At the air end of a ceramic vacuum seal, the gap between an alumina tube and the live conductor through it has to be closed. z starts at the flange's sealing face.

- Alumina: 5.9 mm across, ending at z = 28, with a wider 7.1 collar up to z = 25.45. A turn of 0.5 mm filler wire lies on that collar, under this piece.
- Conductor: 1.5 mm, with a 2.2 mm collar that rests on this piece at z = 31. A turn of 0.4 mm wire lies round the collar and needs a flat to rest on.
- An earthed 8.2 mm bore surrounds it: 500 V, at least 0.5 mm away.
- An insulator starts at z = 28.7, with a 3.7 mm bore to z = 32.
- 1 bar across it, leak-tight, from -200 to 450 °C.
- 300 a year.

Both joints are brazed in one furnace run, so every face that carries something must be square and lie uppermost. A stepped cup does that, turned from Kovar because its growth is near alumina's.

The cup's bore is 6.0 mm, 0.05 mm clear of the ceramic a side, and laps it by 2 mm with a 0.4 mm wall. Its 0.5 mm end lies on the ceramic. The lower edge stops at z = 26, just above the filler, which is drawn up into the gap.

A hub 3.2 mm across rises to z = 31. With the end of the cup it gives the conductor 3 mm of braze length in a 1.55 mm bore, and its top face carries both the conductor's collar and the second turn of wire.

At 6.8 mm outside, the cap stays 0.7 mm from the earthed bore.

The model, in FreeCAD:

```python
"""Seal cap."""

import FreeCAD as App
import Part
from FreeCAD import Vector

EDGE = 0.2
SEAL_SEAT_D, BRAZE_PLAY, SEAL_WALL, SEAL_LAP = 6, 0.05, 0.4, 2
CERAMIC_TO = 28
LAP_D = SEAL_SEAT_D + 2 * SEAL_WALL
CAP_FROM, CAP_TO, HUB_D, HUB_TO = CERAMIC_TO - SEAL_LAP, 28.5, 3.2, 31
PIN_D = 1.5


def stepped_round(z, *steps):
    """A stepped round that starts at z; a step is (diameter, the z where it ends)."""
    cylinders = []
    for d, end in steps:
        cylinders.append(Part.makeCylinder(d / 2, end - z, Vector(0, 0, z)))
        z = end
    return cylinders[0].multiFuse(cylinders[1:]).removeSplitter()


def rim(part, d, z):
    """The round edge of diameter d at the height z."""
    circles = [e for e in part.Edges if isinstance(e.Curve, Part.Circle)]
    return [e for e in circles if abs(2 * e.Curve.Radius - d) + abs(e.Curve.Center.z - z) < 0.001]


cap = stepped_round(CAP_FROM, (LAP_D, CAP_TO), (HUB_D, HUB_TO))
bore = stepped_round(CAP_FROM, (SEAL_SEAT_D, CERAMIC_TO), (PIN_D + BRAZE_PLAY, HUB_TO))
cap = cap.cut(bore)
cap = cap.makeChamfer(EDGE / 2, rim(cap, PIN_D + BRAZE_PLAY, HUB_TO))

result = cap
Part.show(result)
```
